When a robot nods, a servo turns its head through 15° each way, and this small part keeps the head's weight off the servo. Distances run outward from the servo's output disc, along its axis. The head's 3 mm cheek lies on the disc, with a reamed 5 mm hole in the middle; the disc has an M2.5 thread there. Four screws round it, on a 14 mm circle, have heads 4.7 mm wide and 1.4 high on the cheek. A bearing of 6 by 13 by 5 mm, 8.2 mm across its inner ring, is held in a 3 mm bracket that lies from 6 to 9 mm out and is slid on last. A push on the head loads the bearing with about 50 N. Fifty a year, indoors, dry.

The bearing should sit centred in its bracket, so it runs from 5 to 10 mm out. That also lifts it past the four screw heads, which end 4.4 mm out and lie under its outer ring.

The stub is turned from free-cutting steel in two chuckings and blackened. A 4.98 mm spigot, 2.8 mm long, centres it in the cheek and stops short of the disc, so that the shoulder seats on the cheek. The shoulder is 8.2 mm across: it meets the inner ring only and passes between the screw heads. The journal is 5.99 mm, so the bracket with its bearing slides on by hand.

A 2.7 mm bore lets one long M2.5 screw clamp the stub to the disc. The spigot's ring section sees 50 N x 4.5 mm over 11 mm³, about 20 MPa, which leaves the steel far from its limit.

The part in build123d (millimetres):

```python
"""Nod stub."""

from functools import cache
from build123d import *

def through(places, d, reach=20):
    with Locations(*places):
        Cylinder(d / 2, 2 * reach, mode=Mode.SUBTRACT)


def turned(*profile):
    """A solid of revolution about z through (radius, z) points."""
    return Solid.revolve(Face(Wire.make_polygon([(r, 0, z) for r, z in profile])), 360, Axis.Z)


BEARINGS = {6804: (20, 23.8, 32, 7), 6805: (25, 28.8, 37, 7), 686: (6, 8.2, 13, 5)}  # bore, over the inner ring, outside, width
HORN_H = 5
FORK_T = 2
GUARD_OUT = HORN_H + FORK_T + 2
PIN_JOURNAL = GUARD_OUT + 1
PIN_SPIGOT = 5
PIN_BORE = 2.7


def horn_pin(shoulder):
    """A journal for a 686 bearing, which stands with its spigot in the cheek on a servo's horn, the output disc. z = 0 is the face of the servo's case, 5 below the disc's."""
    d, land, _, width = BEARINGS[686]
    spigot, r, start, end = PIN_SPIGOT / 2 - 0.01, d / 2 - 0.005, HORN_H + 0.2, PIN_JOURNAL + width
    with BuildPart() as pin:
        add(turned((0, start), (spigot - 0.3, start), (spigot, start + 0.3), (spigot, shoulder), (land / 2, shoulder), (land / 2, PIN_JOURNAL), (r, PIN_JOURNAL),
                   (r, end - 0.3), (r - 0.3, end), (0, end)))
        through([(0, 0)], PIN_BORE)
    return pin.part


@cache
def make_nod_stub():
    return horn_pin(HORN_H + FRAME_T)


FRAME_T = 3

result = make_nod_stub()
```
